- Upper back panel of a hospital cart, carrying its controls. Datum: floor level at the cart's middle; x right, z up, y rear, mm.
- Outer surface: gently curved, y about 219 at z 640, 215 at z 880, some 5 less near the sides. A centre band about 180 wide stands 1.5 proud.
- Side covers begin at x ±170.8 and come off. Inner walls, at x ±166 to ±170, and a ledge with its top at z 900 are bonded behind this panel.
- A service panel laps the lower edge up to z 598, with M4 screws at (±145,586).
- Two drawers, 116 x 40, centred at (±103,698).
- Display at (0,790): body 95 x 55, M3 screws on 110 x 40.
- Stop button at (-120,800), for a 22 mm hole. Breaker at (120,800): rocker 24 x 30, M4 screws 46 apart vertically.
- Wiped with disinfectant. 150 a year.

This is a shallow, nearly flat skin with many openings. One pressure-formed sheet of flame-retardant ABS, 3.5 mm thick, gives the curve and the raised centre band together, and its large openings are routed afterwards.

The blank runs from z 575 to 912. The lower end gives the service panel 23 mm to lap, and the upper end leaves 12 mm above the ledge. At x ±169.8 the sides stop 1 mm short of the side covers, so those come off without rubbing.

Each drawer gets 3 mm all round, in an opening of 122 x 46 mm with rounded corners. The display's opening is 96 x 56 mm, the button's 22.5 mm and the rocker's 26 x 32 mm.

Screw holes stand square to the curved surface, so heads and inserts seat flat: 3.4 mm for the display, 4.5 mm for the breaker. The service panel's screws need threads that last, so their holes are 5 mm, for M4 inserts.

The model, in CadQuery:

```python
"""Rear cover."""

import math
import cadquery as cq

WALL = 3.5
SEAM_X = 170
BOND = 0.2
BODY_ROWS = [
    (40, -269, 281, -261, 284, 280, 259, 267, 54, 54, 42),
    (180, -263, 270, -251, 275, 270, 248, 256, 66, 80, 40),
    (290, -257, 256, -241, 267, 261, 239, 247, 78, 104, 38),
    (420, -254, 238, -231, 257, 250, 228, 235, 78, 124, 36),
    (560, -253, 224, -224, 243, 237, 216, 223, 72, 138, 35),
    (640, -251, 221, -219, 237, 231, 212, 219, 70, 140, 35),
    (785, -238, 216, -199, 234, 230, 212, 218, 66, 136, 35),
    (880, -212, 206, -170, 229, 226, 208, 215, 58, 124, 35),
    (960, -168, 195, -126, 213, 209, 194, 202, 50, 100, 35),
    (1020, -102, 180, -72, 192, 186, 150, 162, 44, 68, 32),
    (1050, -42, 162, -18, 171, 166, 116, 128, 40, 40, 26),
    (1066, -6, 136, 10, 142, 138, 94, 104, 36, 24, 20),
]
FLANK_Y = 52
GIRTH = (0, 150, 320, 590, 650, 850)  # mm round the waist, from the front's middle, at which front, corner, flank, rear corner and back begin and end
BELT_LINE = [(0, 342, 0, 6), (105, 342, 0, 6), (120, 330, 2, 6), (150, 296, 2, 6), (200, 282, 2, 6), (320, 272, 2, 6), (470, 296, 2, 6), (590, 326, 2, 6), (640, 332, 0, 6), (850, 332, 0, 6)]
ARMOUR_LINE = [(0, 352, 0, 6), (95, 352, 0, 6), (112, 355, 2, 6), (165, 388, 2, 6), (230, 470, 3, 9), (320, 556, 4, 11), (470, 655, 4, 12), (545, 730, 4, 13), (600, 815, 2, 12), (640, 826, 0, 12), (850, 826, 0, 12)]
BLADE_FOOT = [(0, 556, 0, 16), (125, 556, 0, 16), (150, 560, 2, 16), (220, 604, 2, 10), (290, 720, 2, 6), (350, 850, 2, 6), (400, 925, 2, 6), (430, 938, 0, 6), (520, 950, 0, 6), (850, 950, 0, 6)]
BLADE_TOP = [(0, 770, 0, 6), (140, 770, 0, 6), (165, 780, 2, 6), (250, 842, 2, 6), (350, 912, 2, 6), (400, 944, 2, 6), (430, 954, 0, 6), (520, 966, 0, 6), (850, 966, 0, 6)]
SHOULDER_SWELL = [(0, 0), (300, 0), (400, 14), (500, 26), (590, 26), (650, 20), (700, 0), (850, 0)]
SWELL_Z = [(0, 700), (300, 820), (420, 885), (500, 900), (590, 858), (650, 845), (850, 845)]
SPINE_RAMP, SPINE_H = (4.52, 4.55), 1.5  # a band down the middle of the back: where its edge begins and ends round the skin, and how far it stands proud
REAR_Z = (575, 912)
SERVICE_TOP_SCREW = (145, 586)
DISPLAY, DISPLAY_Z, DISPLAY_HOLES = (96, 56), 790, (110, 40)
STOP_AT, BREAKER_AT = (-120, 800), (120, 800)
ROCKER = (24, 30)
BREAKER_PITCH = 46
SHELF_T = 2
DRAWER_SHELF_Z = 676
DRAWER = (116, 170, 40)
DRAWER_X = 103
DRAWER_Z = DRAWER_SHELF_Z + SHELF_T
CLEAR = {3: 3.4, 4: 4.5, 5: 5.5, 6: 6.6, 8: 9, 12: 13}
INSERT_D = 5  # M4 heat-set insert
SIDES = (-1, 1)


def smooth(table, at):
    """The values at a place, on curves through the table's rows that never overshoot them."""
    k = min(max(sum(row[0] <= at for row in table) - 1, 0), len(table) - 2)
    a, b = table[k], table[k + 1]
    h = b[0] - a[0]
    t = (at - a[0]) / h

    def slope(j, i):
        rates = [(q[i] - p[i]) / (q[0] - p[0]) for p, q in zip(table[max(j - 1, 0):j + 1], table[max(j - 1, 0) + 1:j + 2])]
        p, q = rates[0], rates[-1]
        return 2 * p * q / (p + q) if p * q > 0 else 0

    return [(1 + 2 * t) * (1 - t) ** 2 * a[i] + t * t * (3 - 2 * t) * b[i] + h * t * (1 - t) * ((1 - t) * slope(k, i) - t * slope(k + 1, i)) for i in range(1, len(a))]


def girth(u):
    k = min(max(int(u), 0), 4)
    return GIRTH[k] + (u - k) * (GIRTH[k + 1] - GIRTH[k])


def spine(u):
    return SPINE_H * min(max((u - SPINE_RAMP[0]) / (SPINE_RAMP[1] - SPINE_RAMP[0]), 0), 1)


def skin(u, z, proud=0):
    """A point on the cabinet's right half. u runs 0 to 5: front, front corner, flank, rear corner, back."""
    front, x1, y1, x2, x3, y3, back, across, along, rear = smooth(BODY_ROWS, z)
    p0, p1, p2, p3, p4 = complex(0, front), complex(x1, y1), complex(x2, FLANK_Y), complex(x3, y3), complex(0, back)
    a, b, c, d = (p + (q - p) / abs(q - p) * run for p, q, run in ((p1, p0, across), (p1, p2, along), (p3, p2, rear), (p3, p4, rear)))
    k = min(max(int(u), 0), 4)
    start, bend, end = ((p0, (p0 + a) / 2, a), (a, p1, b), (b, p2, c), (c, p3, d), (d, (d + p4) / 2, p4))[k]
    t = u - k
    way = (1 - t) * (bend - start) + t * (end - bend)
    over = z - smooth(SWELL_Z, girth(u))[0]
    fall = math.hypot(over / (240 if over < 0 else 170), 0.07)
    swell = smooth(SHOULDER_SWELL, girth(u))[0] * (math.hypot(1.07 - fall, 0.1) + 1.07 - fall) / 2
    out = -1j * way / abs(way)
    p = (1 - t) ** 2 * start + 2 * t * (1 - t) * bend + t * t * end + out * (proud + spine(u)) + out.real * swell
    return cq.Vector(p.real, p.imag, z)


def level(z, proud=0):
    return lambda u: (z, proud)


def step(table, rising):
    """The two style lines at the foot and the head of a step; the skin stands proud above it if it is rising, else below."""

    def line(side):
        def at(u):
            (z, proud, ramp), ahead, behind = (smooth(table, girth(u) + d) for d in (0, 12, -12))
            return z + side * ramp / 2 * math.hypot(1, (ahead[0] - behind[0]) / 24), proud * ((side > 0) == rising)

        return at

    return [line(-1), line(1)]


RUNS = (0, 1, 2, 3, 4, *SPINE_RAMP, 5)


def net(lines, counts, columns=(12, 12, 16, 8, 3, 2, 3)):
    """The skin between style lines as bands of sections, each section runs of (point, way outward). counts: the steps in each band."""

    def point(band, u, f, less=0):
        (z0, p0), (z1, p1) = lines[band](u), lines[band + 1](u)
        return skin(u, z0 + (z1 - z0) * f, p0 + (p1 - p0) * f - less)

    def normal(band, u, f):
        here, onward, upward = (point(band, v, g, spine(v)) for v, g in ((u, f), (u + 1e-3, f), (u, f + 1e-3)))
        return (onward - here).cross(upward - here).normalized()

    def node(band, row, u):
        if row == counts[band] and band + 1 < len(counts):
            return node(band + 1, 0, u)
        f = row / counts[band]
        out = normal(band, u, f)
        if row == 0 and band > 0:
            below = normal(band - 1, u, 1)
            out = (out + below) * (1 / (1 + out.dot(below)))
        if u in (0, 5):
            out = cq.Vector(0, out.y, out.z) * (out.dot(out) / (out.y ** 2 + out.z ** 2))
        if (band, row) in ((0, 0), (len(counts) - 1, counts[-1])):
            out = cq.Vector(out.x, out.y, normal(band, 2.5, f).z)  # the end sections stay level
        here = point(band, u, f)
        return cq.Vector(0 if u in (0, 5) else here.x, here.y, here.z), out

    return [[[[node(band, row, round(a + (b - a) * j / n, 6)) for j in range(n + 1)] for a, b, n in zip(RUNS, RUNS[1:], columns)] for row in range(count + 1)] for band, count in enumerate(counts)]


def lofted(bands, inset):
    """The right half of a body, lofted band by band through the sections of a net, inset below its skin."""

    def runs(section):
        return [cq.Edge.makeSpline([p - out * inset for p, out in run], parameters=[float(i) for i in range(len(run))]) for run in section]

    faces = [face for band in bands for face in cq.Solid.makeLoft([cq.Wire.assembleEdges(runs(section)) for section in band]).Faces()]
    rim = [edge for face in faces for edge in face.Edges() if all(abs(edge.positionAt(t).x) < 1e-4 for t in (0, 0.5, 1))]
    for end in (runs(bands[0][0]), runs(bands[-1][-1])):
        rim.append(cq.Edge.makeLine(end[-1].endPoint(), end[0].startPoint()))
        faces.append(cq.Face.makeFromWires(cq.Wire.assembleEdges([*end, rim[-1]])))
    faces.append(cq.Face.makeFromWires(cq.Wire.assembleEdges(rim)))
    return cq.Solid.makeSolid(cq.Shell.makeShell(faces)).fix()


CABINET_NET = net(
    [level(80), *step(BELT_LINE, False), *step(ARMOUR_LINE, True), *step(BLADE_FOOT, False), *step(BLADE_TOP, True), level(1062)],
    (5, 1, 10, 1, 12, 1, 5, 1, 12),
)


def on_skin(x, z, low, high):
    """The skin's point and way outward at x and z, for u between low and high."""
    for _ in range(30):
        u = (low + high) / 2
        low, high = (u, high) if (skin(u, z).x < x) == (u < 2.5) else (low, u)
    here = skin(u, z)
    return here, (skin(u + 1e-3, z) - here).cross(skin(u, z + 0.1) - here).normalized()


def back_plane(x, z):
    """A plane that touches the cabinet's back at x and z, and faces outward."""
    here, out = on_skin(abs(x), z, 3.2, 5)
    side = math.copysign(1, x)
    out = cq.Vector(side * out.x if x else 0, out.y, out.z)
    return cq.Plane(cq.Vector(x, here.y, z), cq.Vector(0, 0, 1).cross(out), out)


def back_body(inset):
    box = cq.Workplane("XY", origin=(0, 160, 100)).box(440, 200, 840, centered=(True, False, False))
    return cq.Workplane(obj=lofted(CABINET_NET, inset)).intersect(box).mirror("YZ", union=True)


def window(places, width, height):
    return (
        cq.Workplane("XZ", origin=(0, 170, 0))
        .pushPoints(places)
        .rect(width, height)
        .extrude(-130)
        .edges("|Y")
        .fillet(4)
    )


def rear_outline():
    return (
        cq.Workplane("XZ", origin=(0, 170, 0))
        .center(0, sum(REAR_Z) / 2)
        .rect(2 * (SEAM_X - BOND), REAR_Z[1] - REAR_Z[0])
        .extrude(-130)
        .cut(window([(side * DRAWER_X, DRAWER_Z + DRAWER[2] / 2) for side in SIDES], DRAWER[0] + 6, DRAWER[2] + 6))
        .cut(window([(0, DISPLAY_Z)], *DISPLAY))
        .cut(cq.Workplane("XZ", origin=(0, 170, 0)).pushPoints([STOP_AT]).circle(22.5 / 2).extrude(-130))  # 22 mm control, IEC 60947-5-1
        .cut(window([BREAKER_AT], ROCKER[0] + 2, ROCKER[1] + 2))
    )


DISPLAY_FEET = [back_plane(sx * DISPLAY_HOLES[0] / 2, DISPLAY_Z + sz * DISPLAY_HOLES[1] / 2) for sx in SIDES for sz in SIDES]
BREAKER_FEET = [back_plane(BREAKER_AT[0], BREAKER_AT[1] + side * BREAKER_PITCH / 2) for side in SIDES]
SERVICE_TOP_SCREWS = [back_plane(side * SERVICE_TOP_SCREW[0], SERVICE_TOP_SCREW[1]) for side in SIDES]

cover = back_body(0).intersect(rear_outline()).cut(back_body(WALL))
for planes, diameter in ((DISPLAY_FEET, CLEAR[3]), (BREAKER_FEET, CLEAR[4]), (SERVICE_TOP_SCREWS, INSERT_D)):
    for plane in planes:
        cover = cover.cut(cq.Workplane(plane).circle(diameter / 2).extrude(6, both=True))

result = cover
```
